Two posts, one on each side, carry the pivot of a small robot's arm. We build one robot a year. Heights are from the pivot axis.
- Stands on a rail 90.2 mm below, over a foot 42 mm wide with one M4 screw in each side, 72 mm below.
- A cross member meets its front, 23.8 mm ahead of the axis: four M4 on a 16 mm square, centred 66.4 mm below.
- Holds a flanged bearing, 14 mm outside, pressed in from within the post.
- One post also holds the arm motor's clamp inside it: M4 screws 8 mm either side of the axis, 16 and 32 mm above, plus two from the front at those heights, 17.3 mm to the side. The clamp moves 1.5 mm up or down.
- A stalled motor's chain pulls 510 N, 44 mm inboard of the clamp.
- Motor leads enter from the side 24 mm above and leave forward 24 mm below, in grommets for 14 mm holes.
- Body panels are screwed to both posts: M4 in the side toward the arm, 16 mm behind the axis, 16 and 32 mm below; M3 in the outer side at the height of the axis, 16 mm ahead of it and behind it.
- The chain guard is bolted to the front of the motor's post: two M4, 8 and 24 mm below, 16 mm off the middle toward the arm.

The post needs a flat front, two sides and an open back through which tools reach the screws inside. That is a channel, so I saw it from 47.6 mm square 6063 stock with 2.5 mm walls then drill it and mill its slots from three sides. No tooling is needed for two pieces. The length is 128 mm, which ends 38 mm above the pivot, just past the upper clamp screws.

The bearing seats are reamed to 13.99 mm for a light press, with a chamfer on the inside face where the bearing enters. The chain pulls mostly downward, 44 mm to one side, so it tips the clamp toward the arm with up to 510 x 0.044 = 22 N m, and bends the post sideways. The chain's tight run leans 23 degrees from upright, so a smaller part of the pull also twists the post, and a channel with an open back gives more in twist than in bending. The front web holds the clamp's edge against the tipping, so from the pivot up it has only four short slots for the clamp's screws. Below the pivot it keeps a grid of M4 holes and the 14 mm hole for the leads. The slots lie on both sides of the web, so one piece serves left and right.

The part in build123d (millimetres):

```python
"""Upright, lying on its front: the pivot axis is at x = 0, z = 0, up is +x and the front is -z."""

from build123d import *

NEAR, FAR = -1, 1
SIDES = (NEAR, FAR)
UNDER = (Align.CENTER, Align.CENTER, Align.MAX)
M4_CLEAR = 4.3
LEAD_IN = 0.3
CHANNEL = 47.625
WALL = 2.5
HALF = CHANNEL / 2
INSIDE = HALF - WALL
CELL, GRID, BIG_HOLE = 24, 8, 14
SLOT_START = 11.3
BEARING_SEAT_D = 13.99  # N7 for a bearing of 14
ACCESS_D = 8  # passes an M4 button head on its driver
AXLE_Z = 50
RAIL_LENGTH = 360
RAIL_TOP = AXLE_Z + HALF
REAR_CROSS_Z = RAIL_TOP + HALF
TOWER_TOP = 202
FOOT_SCREW_Z = 92
PIVOT_Z = 164
CLAMP_THICK = 7.94
TENSION = 1.5  # the motor slides so far up or down to set the chain
CLAMP_BOLT_Z = (180, 196)


def square(across, along=None):
    return [(x * across / 2, y * (along or across) / 2) for x in (-1, 1) for y in (-1, 1)]


def lead_in(mouth, d):
    """Chamfers a bore of this diameter, where it opens in the plane."""
    with Locations(mouth):
        Cone(0, d / 2 + LEAD_IN, d / 2 + LEAD_IN, align=UNDER, mode=Mode.SUBTRACT)


def pattern(start, end, first):
    """The channel's holes (along, across, diameter), with a large one at first and at every cell from there."""
    cells = [first + CELL * k for k in range(-RAIL_LENGTH // CELL, RAIL_LENGTH // CELL)]
    small = [(CELL // 2, 0), *square(2 * GRID), *((x, y) for x in (-GRID, 0, GRID) for y in (-2 * GRID, 2 * GRID))]
    return ([(c, 0, BIG_HOLE) for c in cells if start + CELL / 2 <= c <= end - CELL / 2]
            + [(c + x, y, M4_CLEAR) for c in cells for x, y in small if start + GRID / 2 < c + x < end - GRID / 2])


UPRIGHT_GRID = pattern(FOOT_SCREW_Z - PIVOT_Z, TOWER_TOP - PIVOT_Z, 0)
TIE_Y = INSIDE - CLAMP_THICK / 2
UPRIGHT = dict(
    start=RAIL_TOP - PIVOT_Z, end=TOWER_TOP - PIVOT_Z, seats=[0], seat_face=INSIDE, access={},
    flange=[h for h in UPRIGHT_GRID if h[0] % CELL or not h[1]] + [(FOOT_SCREW_Z - PIVOT_Z, 0, M4_CLEAR)],
    web=[(x, y, d) for x, y, d in UPRIGHT_GRID if -2 * CELL < x < 0]  # plain from the pivot up, where it carries the motor clamp
    + [(REAR_CROSS_Z - PIVOT_Z + x, y, M4_CLEAR) for x, y in square(2 * GRID)],
    flange_slots=[((x, way * SLOT_START), (x, way * 2 * GRID)) for x, y, d in UPRIGHT_GRID if d == BIG_HOLE for way in SIDES],
    web_slots=[((z - PIVOT_Z - TENSION, way * TIE_Y), (z - PIVOT_Z + TENSION, way * TIE_Y)) for z in CLAMP_BOLT_Z for way in SIDES])


def channel(start, end, flange, web, flange_slots, web_slots, seats, seat_face, access):
    """Along x, the web underneath. A slot is given by the centres of its ends; bearings enter their seats at seat_face."""
    flange = [(x, y, BEARING_SEAT_D if d == BIG_HOLE and x in seats else d) for x, y, d in flange]
    with BuildPart() as part:
        with BuildSketch(Plane.YZ.offset(start)):
            Rectangle(CHANNEL, CHANNEL)
            with Locations((0, WALL)):
                Rectangle(2 * INSIDE, CHANNEL, mode=Mode.SUBTRACT)
        extrude(amount=end - start)
        for way, spots in access.items():
            with Locations(*[Plane((x, way * HALF, z), z_dir=(0, way, 0)) for x, z in spots]):
                Hole(ACCESS_D / 2, WALL)
        for x in seats:
            for way in SIDES:
                lead_in(Plane((x, way * seat_face, 0), z_dir=(0, way if seat_face == HALF else -way, 0)), BEARING_SEAT_D)
        for plane, holes, slots, depth in ((Plane.XZ.offset(HALF), flange, flange_slots, CHANNEL), (Plane.XY.offset(-INSIDE), web, web_slots, WALL)):
            with BuildSketch(plane):
                for d in sorted({h[2] for h in holes}):
                    with Locations(*[h[:2] for h in holes if h[2] == d]):
                        Circle(d / 2)
                for a, b in slots:
                    SlotCenterPoint((Vector(a) + Vector(b)) / 2, b, M4_CLEAR)
            extrude(amount=-depth, mode=Mode.SUBTRACT)
    return part.part


result = channel(**UPRIGHT)
```
